Six road rollers carry a tracked mower, each on an M20 bolt across a channel whose inner faces are 102 mm apart. Measured from a roller's mid-plane, a ball bearing of 25 mm bore fills 28 to 40 mm on each side, and the channel's face is at 51 mm. Two of these parts, entered from opposite sides, must keep the inner rings in place, guide the bolt and pass on the nut's clamping force, about 20 kN at 80 N m. Nothing may lie loose when a roller is fitted in the field. Mud and water surround it. With 12 in a machine, 3,600 are needed a year.

I make it a top hat that is pressed into the bearing, so it stays with the roller. The seat is 25.01 mm, a light press. The shank beyond it is relieved to 24.8 mm, slips through the ring freely, and meets its partner at the mid-plane. The 30 mm head bears on the inner ring and ends at 50.6 mm, leaving 0.4 mm a side for the channel's tolerance.

The bore is 20.5 mm for the M20 bolt, so the wall is thin. With its 0.5 mm chamfers, the meeting end has only 82 mm² of metal: 20,000 / 82 = 244 MPa. Mild steel of 235 MPa would yield there, so I choose C45.

Shank and bore are turned from bar in one chucking, which keeps them concentric and suits 3,600 a year. The head is then faced to length. Its 1 mm chamfers help the roller into the channel.

CAD program (CadQuery, mm):

```python
"""Roller spacer."""

import cadquery as cq

LEAD = 0.5  # lead-in of seats and shaft ends
JOURNAL_PRESS = 0.01
HUB_W = 80
WHEEL_BEARING = (25, 47, 12)
SPACER_D, SPACER_BORE, SPACER_RELIEF, SPACER_LEAD = 30, 20.5, 24.8, 1
WHEEL_PLAY = 0.4  # a side, for folding and coat; the axle nut draws it up
BEAM_W = 110
BEAM_T = 4

BEARING_GAP = HUB_W - 2 * WHEEL_BEARING[2]
ROLLER_GAP = (BEAM_W - HUB_W) / 2 - BEAM_T - WHEEL_PLAY
head = ROLLER_GAP

seat, face, land = (WHEEL_BEARING[0] + JOURNAL_PRESS) / 2, HUB_W / 2, BEARING_GAP / 2
bore, relief, r = SPACER_BORE / 2, SPACER_RELIEF / 2, SPACER_D / 2
spacer = (
    cq.Workplane("XZ")
    .polyline([(bore, 0), (relief, 0), (relief, land - LEAD), (seat, land), (seat, face), (r, face), (r, face + head), (bore, face + head)])
    .close()
    .revolve(360, (0, 0, 0), (0, 1, 0))
    .faces("<Z").edges().chamfer(LEAD)
    .faces(">Z").edges().chamfer(SPACER_LEAD)
)

result = spacer
```
